- Closes the belt drive on each flank of a welding robot's wrist. The flanks are alike after half a turn about the forearm.
- Datum: the wrist's bend axis, with x toward the tool and y up; heights from the machined flank.
- The flank's rim is a smooth closed curve, from x -387 to 66 and y -67 to 102.
- M5 threads in the flank at (-356, 50), (-213, 50) and (-71, 9).
- Pulleys and their screws stand up to 27 mm high. They turn about (0, 0) and (-323, 66). Their belt reaches 23 mm high, and is 47 mm across where it rounds the rear pulley.
- A motor strap and its screws, 8 mm high, lie close under the upper rim: centred at (-323, 92.5), 64.5 mm long and 11.5 mm wide. A second strap, just like it, is centred at (-323, 39.5). Both shift 3 mm forward and 2 mm back with the rear pulley when the belt is set.
- Stay within 40 mm of the flank.
- Hot spatter, knocks against fixtures. 800 a year.

Spatter would burn into a plastic shell, and the curved rim doesn't suit folded sheet. I sand cast the cover in A356 over a core, with walls about 4 mm thick. One pattern serves both flanks.

The face stands 34 mm off the flank. With the wall taken off, nearly 30 mm is left over the pulley screws, which stand 27 mm high. The sides lean in toward the face, so the pattern draws from the sand.

Three posts inside carry the screws down to the flank, so tightening them doesn't bend the thin face. The heads sit in wells 18 mm wide, the rear one 15 mm, and up to 8 mm deep, out of the way of fixtures.

The rear post has close neighbours. With the belt set fully back, an 18 mm well and a plain round foot would leave only 0.5 mm to the belt and 0.5 mm to the lower strap, and sand casting doesn't hold that. So the rear well is 15 mm wide and the post's flare shrinks with it, which leaves 2 mm to the belt. For the lower strap, a slot 14 mm wide and 9 mm deep is milled into the post's foot along the strap's whole shift. It leaves 1.25 mm beside the strap and clears the screw heads by 1 mm. The post keeps 1.7 mm beside its hole.

The rim would foul the upper motor strap. A slot 14 mm wide and 9 mm deep is milled into it, long enough for the strap's whole shift, and clears the screw heads by 1 mm. Beside the strap only 0.25 mm is left, and strap and cover can each shift that much on their screws, so on both flanks the strap must be pushed away from the rim, toward the pulley, before its screws are tightened. Rim, posts and wells are milled, and the rest stays as cast under paint.

The model, in build123d:

```python
"""Side cover. The machined flank lies at z = 86, and the cover's face looks toward +z."""

from collections import namedtuple
from math import atan2, cos, degrees, radians, sin, tan
from build123d import *

UPRIGHT = Plane.XY
CLEARANCE = {3: 3.4, 4: 4.5, 5: 5.5, 6: 6.6, 8: 9, 10: 11, 12: 13.5, 20: 22}
Holes = namedtuple("Holes", "kind d spots mouth end frame through pitch", defaults=[0])
Motor = namedtuple("Motor", "size corner length flange rim pilot pilot_height circle screw shaft shaft_length")


def polar(radius, angle, centre=(0, 0)):
    return (centre[0] + radius * cos(radians(angle)), centre[1] + radius * sin(radians(angle)))


def ring(circle, count, start=0, centre=(0, 0), omit=()):
    return [polar(circle / 2, start + 360 * k / count, centre) for k in range(count) if k not in omit]


def corners(width, height, centre=(0, 0)):
    return [(centre[0] + i * width / 2, centre[1] + j * height / 2) for i, j in ((1, 1), (-1, 1), (-1, -1), (1, -1))]


def cleared(size, spots, mouth, end, frame=UPRIGHT):
    return Holes("drill", CLEARANCE[size], spots, mouth, end, frame, True)


def counterbored(d, spots, mouth, end, frame=UPRIGHT):
    return Holes("flat", d, spots, mouth, end, frame, False)


WRIST_MOTOR = Motor(70, 15, 152, 10, 90, 60, 2.5, 75, 5, 14, 30)
FORK_OUTER = 86
WRIST_MOTOR_AT = (-323, 66)
BELT_SLACKEN = 3
BELT_TAKE_UP = 2
COVER_OUTLINE = [(-373, 102), (-335, 102), (-288, 101), (-227, 96), (-178, 88), (-120, 78), (-44, 72), (5, 66), (42, 51), (66, 0), (47, -47), (0, -67), (-53, -60), (-105, -44), (-166, -29), (-227, -20), (-288, -18), (-338, -17), (-364, -3), (-379, 24), (-387, 70), (-385, 93)]
COVER_FACE = 120
COVER_WALL = 4
COVER_EDGE = 3
COVER_SEAT = 112
COVER_SCREWS, COVER_WELLS = [(-356, 50), (-213, 50), (-71, 9)], (15, 18, 18)  # the rear well is smaller, so that its post clears the belt
COVER_RELIEF, COVER_RELIEF_DEPTH = 14, 9
COVER_PANEL, COVER_PANEL_DEPTH = corners(180, 37, (-234, 18.5)), 1.5
COVER_TAIL, COVER_TAIL_SLOPE = ((-358, 98), (-327, -12)), 7
COVER_NOSE, COVER_NOSE_R, COVER_NOSE_DROP = (95, -26), 100, 9


def motor_bolts(motor, centre=(0, 0)):
    return ring(motor.circle, 4, 45, centre)


COVER_HOLES = {
    "screw": cleared(5, COVER_SCREWS, FORK_OUTER, COVER_FACE),
    **{f"well {k}": counterbored(d, [spot], COVER_FACE, COVER_SEAT) for k, (spot, d) in enumerate(zip(COVER_SCREWS, COVER_WELLS), 1)},
}
COVER_RELIEF_ENDS = [(x + slide, y - 1) for (x, y), slide in zip(motor_bolts(WRIST_MOTOR, WRIST_MOTOR_AT), (BELT_SLACKEN, -BELT_TAKE_UP))]
POST_RELIEF_ENDS = [(x + slide, y) for (x, y), slide in zip(motor_bolts(WRIST_MOTOR, WRIST_MOTOR_AT)[2:], (-BELT_TAKE_UP, BELT_SLACKEN))]


def level(z):
    return Plane.XY.offset(z)


def outline(plane, points, radius=0):
    with BuildSketch(plane) as sketch:
        with BuildLine():
            Polyline(*(points if area(points) > 0 else points[::-1]), close=True)
        make_face()
        if radius:
            fillet(sketch.vertices(), radius)
    return sketch.sketch


def curve(plane, points):
    with BuildSketch(plane) as sketch:
        with BuildLine():
            Spline(*points, periodic=True)
        make_face()
    return sketch.sketch


def slot(plane, start, end, width):
    with BuildSketch(plane) as sketch:
        SlotCenterPoint(((start[0] + end[0]) / 2, (start[1] + end[1]) / 2), end, width)
    return sketch.sketch


def area(points):
    return sum(a[0] * b[1] - b[0] * a[1] for a, b in zip(points, [*points[1:], points[0]])) / 2


def inset(points, distance, closed=True):
    """The points of a smooth curve, moved inward."""
    turn, moved = 1 if area(points) > 0 else -1, []
    for k, (x, y) in enumerate(points):
        before = points[k - 1 if closed else max(k - 1, 0)]
        after = points[(k + 1) % len(points) if closed else min(k + 1, len(points) - 1)]
        way = sum((Vector(b[0] - a[0], b[1] - a[1]).normalized() for a, b in ((before, (x, y)), ((x, y), after)) if a != b), Vector()).normalized()
        moved.append((x - turn * distance * way.Y, y + turn * distance * way.X))
    return moved


def up(sketch, height, mode=Mode.ADD, taper=0):
    extrude(sketch, height, dir=(0, 0, 1), mode=mode, taper=taper)


def spun(points):
    """A solid of revolution about z, from radii and stations."""
    with BuildPart() as solid:
        revolve(outline(Plane.XZ, points), Axis.Z)
    return solid.part


def pilot_drill(holes):
    """The drill that opens a hole: its diameter, and its depth to the shoulder."""
    depth = abs(holes.end - holes.mouth)
    if holes.kind == "tap":
        return round(holes.d - holes.pitch + 0.01, 1), depth + (0 if holes.through else 3 * holes.pitch)
    if holes.kind == "ream":
        return round(holes.d - (0.2 if holes.d <= 13 else 0.5), 1), depth + (0 if holes.through else 1)
    return CLEARANCE[holes.d] if holes.kind == "sink" else holes.d, depth


def drill(table):
    """Sinks every hole of a table. Threads are plain, at their major diameter."""
    for holes in table.values():
        r, depth, (d, deep) = holes.d / 2, abs(holes.end - holes.mouth), pilot_drill(holes)
        if holes.kind == "sink":
            wall = [(2.24 * r, 0), (d / 2, 2.24 * r - d / 2), (d / 2, depth), (0, depth)]  # ISO 10642
        elif holes.kind == "notch":
            wall = [(r, 0), (0, depth)]
        elif deep > depth:
            wall = [(r, 0), (r, depth), (d / 2, depth), (d / 2, deep), (0, deep + d / 2 / tan(radians(70)))]
        else:
            wall = [(r, 0), (r, depth), (0, depth + r / tan(radians(59)) * (holes.kind == "drill" and not holes.through))]
        way = 1 if holes.end > holes.mouth else -1
        tool = spun([(x, holes.mouth + way * z) for x, z in [(0, 0), *wall]])
        add([holes.frame.location * Pos(*spot) * tool for spot in holes.spots], mode=Mode.SUBTRACT)


def cover_body(wall, stock):
    """The side cover's outside, or with a wall the room in it: drafted, with a broken edge, a sloped tail and a sloped nose."""
    face, ((x0, y0), (x1, y1)) = COVER_FACE - wall, COVER_TAIL
    tail = Plane(Pos(x0, y0, face) * Rot(0, 0, degrees(atan2(y1 - y0, x1 - x0))) * Rot(COVER_TAIL_SLOPE, 0, 0))
    with BuildPart() as body:
        loft([curve(level(z), inset(COVER_OUTLINE, wall + margin)) for z, margin in ((FORK_OUTER - stock, -stock / (face - 12 - FORK_OUTER)), (face - 12, 1), (face, COVER_EDGE))], ruled=True)
        extrude(outline(tail, corners(400, 200)), 30, dir=tail.z_dir, mode=Mode.SUBTRACT)
        add(Pos(*COVER_NOSE) * spun([(0, face - COVER_NOSE_DROP), (2 * COVER_NOSE_R, face + COVER_NOSE_DROP), (0, face + COVER_NOSE_DROP)]), mode=Mode.SUBTRACT)
    return body.part


def cover_outside(stock=0):
    with BuildPart() as cover:
        add(cover_body(0, stock))
        up(outline(level(COVER_FACE - COVER_PANEL_DEPTH), COVER_PANEL, 2), COVER_PANEL_DEPTH, Mode.SUBTRACT, -5)
    return cover.part


def cover_room(stock=0):
    rim = FORK_OUTER - stock
    posts = [Pos(*spot) * spun([(0, rim), (5, rim), (6, COVER_SEAT - 9), (d / 2 + 2, COVER_SEAT - 3), (d / 2 + 3, COVER_FACE), (0, COVER_FACE)]) for spot, d in zip(COVER_SCREWS, COVER_WELLS)]
    with BuildPart() as room:
        add(cover_body(COVER_WALL, stock))
        add(posts, mode=Mode.SUBTRACT)
        up(outline(level(COVER_FACE - COVER_WALL - 1), inset(COVER_PANEL, -4), 4), 2, Mode.SUBTRACT, -10)
    return room.part


with BuildPart() as cover:
    add(cover_outside())
    add(cover_room(), mode=Mode.SUBTRACT)
    # The rim clears the upper motor strap and its screws wherever the belt is set, and the foot of the rear post clears the lower
    for ends in (COVER_RELIEF_ENDS, POST_RELIEF_ENDS):
        up(slot(level(FORK_OUTER), *ends, COVER_RELIEF), COVER_RELIEF_DEPTH, Mode.SUBTRACT)
    drill(COVER_HOLES)

result = cover.part
```
